- Rounds off the joint between the floor and the end face of a cleanroom tunnel, so that it can be wiped.
- Runs from the tunnel's outside corner toward the door: 230 mm along the face, where a bought quarter-round end cap of 50 mm radius takes over.
- At the outside corner it meets a strip of the same section that runs along the tunnel's side, at 90°.
- Room coving: 50 mm radius, 50 mm high and deep.
- Glued to painted steel. Mops and 70% alcohol; no load but a knock from a foot.
- 200 a year.

The height and depth follow the room's coving, so the strip is cut from an extruded PVC profile, 50 x 50 mm. Its hollow curve has a radius of 48.8 mm, which leaves edges 1.2 mm thick. PVC stands mops and alcohol and glues well.

The profile has 1.2 mm walls round a hollow, which keeps it light while its two flat backs sit against floor and wall.

One end is sawn square for the end cap. The other is cut at 45° for the outside corner, so the strip is 230 mm long at the tunnel's face and 280 mm at its front edge. Two saw cuts finish it; with a shared profile the small number needs no tool of its own.

CAD program (CadQuery, mm):

```python
"""Left cove. X runs along the tunnel's face from its outside corner toward the door, Y up from the floor, Z out from the face."""

import math

import cadquery as cq

WIDTH = 2000
CASE = 250  # thickness of a side case
CHAMBER = WIDTH - 2 * CASE
FRAME_FACE = 32
JAMB_X = CHAMBER / 2 - FRAME_FACE
COVE, COVE_WALL = 50, 1.2
COVE_START = JAMB_X + 2 + COVE
LEFT_COVE_L = WIDTH / 2 - COVE_START

start = -2 * COVE
end = LEFT_COVE_L

face_mid = COVE - (COVE - COVE_WALL) / math.sqrt(2)
void_mid = COVE - COVE / math.sqrt(2)
void_end = COVE_WALL + COVE * 0.7
void_lip = COVE - math.sqrt(COVE**2 - (COVE - void_end) ** 2)

strip = (
    cq.Workplane("YZ")
    .workplane(offset=start)
    # outer profile
    .moveTo(0, 0)
    .lineTo(COVE, 0)
    .lineTo(COVE, COVE_WALL)
    .threePointArc((face_mid, face_mid), (COVE_WALL, COVE))
    .lineTo(0, COVE)
    .close()
    # void
    .moveTo(COVE_WALL, COVE_WALL)
    .lineTo(void_end, COVE_WALL)
    .lineTo(void_end, void_lip)
    .threePointArc((void_mid, void_mid), (void_lip, void_end))
    .lineTo(COVE_WALL, void_end)
    .close()
    .extrude(end - start)
)

# 45 degree mitre at the left end
mitre = (
    cq.Workplane("XZ")
    .polyline([(COVE, -COVE), (-3 * COVE, 3 * COVE), (-3 * COVE, -COVE)])
    .close()
    .extrude(2 * COVE, both=True)
)

result = strip.cut(mitre)
```
